Solar modules leave a laminator through a low slot in its end wall. A frame is wanted that marks this outlet and spans the ends of the two roller rails in front of it.

Sizes are from the top of the slot's upper lip and the middle of the line:
- The lip is painted mild steel, 3 thick and 3,525 long, and sticks out 75 from the back of the wall sheet. The frame stands on it.
- Window panes lie on the wall sheet; their faces are 7 in front of its back and must stay untouched.
- The roller rails lie under the lip, from 1,540 to 1,600 on either side of the middle. The frame ends flush with their outer faces.
- Between the rails, the view through the windows should stay open for at least 160 above the lip.
- It carries only itself, indoors.
- 120 are needed a year.

Nothing loads this frame, so it can be a flat plate: S235, 8 thick, laser-cut in one piece. That avoids two corner joints which would have to be welded and kept square over 3 m.

It is an upside-down U, 3,200 wide to finish flush with the rails, and 241 high. All three bars are 60 wide. The legs therefore stand exactly over the rails, and the opening between them is 3,080 wide and 181 high. It has no bottom bar, since the lip itself closes the outline.

At 8 thick the plate stands well within the lip's 75, so it can be set clear of the panes and welded at both feet. The inner corners have a radius of 8. It weighs about 13 kg, which two people handle easily at this length. Its edges are broken by 0.3 where hands reach, and it is painted after welding.

The model, in CadQuery:

```python
"""Outlet frame. Spans the way out of the body, over the roller rails' ends."""

import cadquery as cq

PASS_Z = 1000
GUARD_T = 3
SLOT_H = 20
SLOT_Z = PASS_Z - 4
OUT_X = 1540
ROLLER_RAIL_W = 60
OUTLET_BAR = 60
OUTLET_T = 8
OUTLET_TOP = 1260
OUTLET_Z = SLOT_Z + SLOT_H + GUARD_T

width, height = 2 * (OUT_X + ROLLER_RAIL_W), OUTLET_TOP - OUTLET_Z
opening = (
    cq.Workplane("XY")
    .box(width - 2 * OUTLET_BAR, OUTLET_T, 2 * (height - OUTLET_BAR))
    .edges("|Y")
    .fillet(OUTLET_T)
)
frame = (
    cq.Workplane("XY")
    .box(width, OUTLET_T, height, centered=(True, True, False))
    .cut(opening)
)

result = frame
```
